- Closes the slit of an air cylinder from inside, at up to 0.8 MPa, and stays up when the chamber is vented.
- Datum: bore axis; heights h above it, widths across the slit. Bore 32 mm.
- Slit, from below: a sloping seat from 11 mm wide at h = 15.0 to 8.2 mm at h = 16.4; level ledges at h = 18, open 6 mm between them; a throat 5.5 mm wide at h = 18.4 to 18.7; then it widens to 6.5 mm at h = 19.6, its walls leaning 30° from upright.
- Piston seals and end gaskets run across its underside.
- A moving yoke draws it down 6.7 mm and lets it up again, each within 42 mm, at up to 1,000 mm/s. A 2.8 mm keel in the yoke rides on its middle.
- Both ends are gripped from above in covers whose outer faces are 580 mm apart.
- 5 to 60 °C; 1,200 a year.

It must be stiff across the slit and supple along it, so it is an extruded length of hard polyurethane, Shore 55 D, 578 mm from end to end.

The underside is an arc of the 32 mm bore, and its lips run out to feather edges on the sloping seats, so every seal sees a full circle.

Pressure goes into two shoulders under the ledges. Between them the middle is 1.8 mm thick: 0.8 × 6² / 8 = 3.6 N mm per mm over 1.8² / 6 gives 6.7 MPa.

Two ribs rise through the slit, with a gap of about 3.6 mm between them for the keel. A bead on each reaches 0.35 mm past the throat and holds the belt up without pressure.

The dip's arcs have a radius of 67 mm. At 5.2 mm overall height the outer fibres stretch by about 4%, which polyurethane takes repeatedly.

The model, in build123d:

```python
"""Seal belt. As it lies, bent down through the yoke.
x runs across the slit, y along it from the outer face of one cover; z = 0 lies 23 mm under the bore axis, so h = z - 23."""

import math
from functools import cache
from build123d import *

LENGTH = 580
BORE = 32  # H11
AXIS_Z = 23
TABLE_Y = 200  # where the yoke's middle stands
SLIT_W = 5.5
THROAT_Z = (41.4, 41.7)
SLIT_RAMP = 30
LEDGE_W, LEDGE_Z, CHAMFER_W, CHAMFER_Z = 8.2, 41, 11, 39.4  # seat of the seal belt
YOKE_L = 140
NECK_L = 56
BELT_TOP_Z, BELT_BODY_Z, BELT_RIB, BELT_LIP, BELT_PLAY = 43.2, 40.8, 0.85, 0.8, 0.1
BEAD, BEAD_PULL = 0.35, 0.1  # how far each rib's bead reaches over the slit's throat, and how far it draws the belt up
BELT_DIP, BELT_INSET = 6.7, 1
LIP_EDGE_Z = AXIS_Z + math.sqrt(BORE**2 - CHAMFER_W**2) / 2  # where the belt's seat meets the bore
SLIT_RISE = 1 / math.tan(math.radians(SLIT_RAMP))
DIP_RUN = (YOKE_L - NECK_L) / 2
DIP_R = (DIP_RUN**2 + BELT_DIP**2) / (4 * BELT_DIP)


def left(points):
    """The other half of a section, in the order that closes it."""
    return [(-u, *rest) for u, *rest in points[::-1]]


def across(section, y=0):
    """A section (x, z) stood up at y; it extrudes toward -y."""
    return Plane.XZ.offset(-y) * section


def belt_drop(y):
    """How far the seal belt lies under its seat, y from the yoke's middle."""
    run = min(max(abs(y) - NECK_L / 2, 0), DIP_RUN)
    if run < DIP_RUN / 2:
        return BELT_DIP - DIP_R + math.sqrt(DIP_R**2 - run**2)
    return DIP_R - math.sqrt(DIP_R**2 - (DIP_RUN - run) ** 2)


def lay(height, knots, inset):
    """The path of a strip from cover to cover: lines and arcs between the knots, which are measured from the yoke's middle."""
    ys = [inset - TABLE_Y, *knots, LENGTH - inset - TABLE_Y]
    point = lambda y: Vector(0, TABLE_Y + y, height(y))
    flat = lambda a, b: abs(height(a) - height(b)) + abs(height(a) - height((a + b) / 2)) < 1e-6
    return Wire([Edge.make_line(point(a), point(b)) if flat(a, b) else Edge.make_three_point_arc(point(a), point((a + b) / 2), point(b)) for a, b in zip(ys, ys[1:])])


def belt_path():
    knots = sorted(side * (NECK_L / 2 + run) for side in (-1, 1) for run in (0, DIP_RUN / 2, DIP_RUN))
    return lay(lambda y: AXIS_Z + BORE / 2 - belt_drop(y), knots, BELT_INSET)


@cache
def belt_section():
    """Its arched underside completes the bore, and its lips run out to feather edges on their seats. Two ledges bear the pressure.
    The beads on its ribs snap through the slit's throat and hold it up when a chamber is vented."""
    lip, ledge, stem, bead = CHAMFER_W / 2, LEDGE_W / 2 - 2 * BELT_PLAY, SLIT_W / 2 - BELT_PLAY, SLIT_W / 2 + BEAD
    seat = (CHAMFER_Z - LIP_EDGE_Z) / (lip - LEDGE_W / 2)
    ramp_z = lambda u: THROAT_Z[1] + SLIT_RISE * (u - SLIT_W / 2) - BEAD_PULL
    with BuildSketch() as section:
        with BuildLine():
            half = [(lip, LIP_EDGE_Z), (lip - BELT_LIP, LIP_EDGE_Z + seat * BELT_LIP), (stem, LEDGE_Z - 1.2), (ledge, LEDGE_Z - 0.8), (ledge, LEDGE_Z), (stem, LEDGE_Z),
                    (stem, ramp_z(stem)), (bead, ramp_z(bead)), (bead, ramp_z(bead) + 0.2), (stem - 0.1, BELT_TOP_Z), (stem - BELT_RIB + 0.1, BELT_TOP_Z), (stem - BELT_RIB, BELT_BODY_Z)]
            Polyline(*half, *left(half))
            ThreePointArc((-lip, LIP_EDGE_Z), (0, AXIS_Z + BORE / 2), (lip, LIP_EDGE_Z))
        make_face()
    return section.sketch


with BuildPart() as belt:
    sweep(across(belt_section(), BELT_INSET), belt_path())

result = belt.part
```
